A collar on top of a vacuum capacitor ties the sealed vessel to its screw drive. Heights are from the top of the plate on which it stands.

- Below: plate 2 mm thick with a 22.2 mm hole, vessel roof 1.5 mm thick with a 22 mm hole, then a bellows cuff of 22 mm bore from -3.5 to -6 mm.
- Inside: a guide tube 19.47 mm in diameter, with a flange 24 mm across and 2 mm thick whose underside sits at 2 mm.
- Above: a bearing housing with an M26 × 1 male thread occupying 4 to 9 mm, which clamps that flange.
- Outside: a standoff with a bore of 31.5 mm at the plate and 31.33 mm at 10 mm, to be centred within 0.2 mm.
- Load: 640 N between housing and guide flange when the motor stalls.
- Vacuum-tight to the cuff; furnace joining at about 800 °C; 3,000 a year.

Several neighbours take their centre from this collar, so it is turned, with all seats on one axis. 304L keeps a usable thread after the furnace, where copper would go soft.

Downwards, a 21.94 mm spigot 6 mm long passes through plate and roof and fills the bellows cuff, with 0.06 mm for braze. Its 19.5 mm bore takes the guide with 0.03 mm of play and leaves a 1.2 mm wall.

Upwards, the body is 10 mm high. A 2 mm floor seats the guide's flange. Above it is a 2 mm thread relief, then M26 × 1 up to the top. At the relief the wall is 2.45 mm, about 220 mm² in all, so a stall puts 3 MPa in it.

The outside is 31.2 mm. The standoff therefore goes on freely, with 0.3 mm of play at the plate and 0.13 mm at the top.

CAD program (build123d, mm):

```python
"""Neck."""

from build123d import *

WALL = 1.5
BRAZE_GAP = 0.06
EDGE = 0.3
PLATE_T = 2  # the spigot passes through it
BELLOWS_BORE = 22
CUFF_L = 2.5
SPIGOT_D = BELLOWS_BORE - BRAZE_GAP  # fills the bellows' cuff
NECK_D, NECK_H, NECK_FLOOR, NECK_M = 31.2, 10, 2, 26  # centres the standoff; M26 x 1
NECK_SPIGOT = PLATE_T + WALL + CUFF_L
GUIDE_D = 19.5
RELIEF_W = 2
UP = (Align.CENTER, Align.CENTER, Align.MIN)
CUT = Mode.SUBTRACT


def rod(d, z0, z1, mode=Mode.ADD):
    """A cylinder on the axis, from z0 up to z1."""
    with Locations((0, 0, z0)):
        Cylinder(d / 2, z1 - z0, align=UP, mode=mode)


def rims(body, *places):
    """The round edges at these (diameter, height)."""
    circles = body.edges().filter_by(GeomType.CIRCLE)
    return [e for e in circles for d, z in places if abs(2 * e.radius - d) < 0.1 and (e.arc_center - Vector(0, 0, z)).length < 0.01]


with BuildPart() as neck:
    rod(NECK_D, 0, NECK_H)
    rod(SPIGOT_D, -NECK_SPIGOT, 0)
    Hole(GUIDE_D / 2)
    rod(NECK_M, NECK_FLOOR, NECK_H, CUT)
    rod(NECK_M + EDGE, NECK_FLOOR, NECK_FLOOR + RELIEF_W, CUT)
    chamfer(rims(neck, (NECK_D, NECK_H), (GUIDE_D, NECK_FLOOR), (SPIGOT_D, -NECK_SPIGOT)), EDGE)

result = neck.part
```
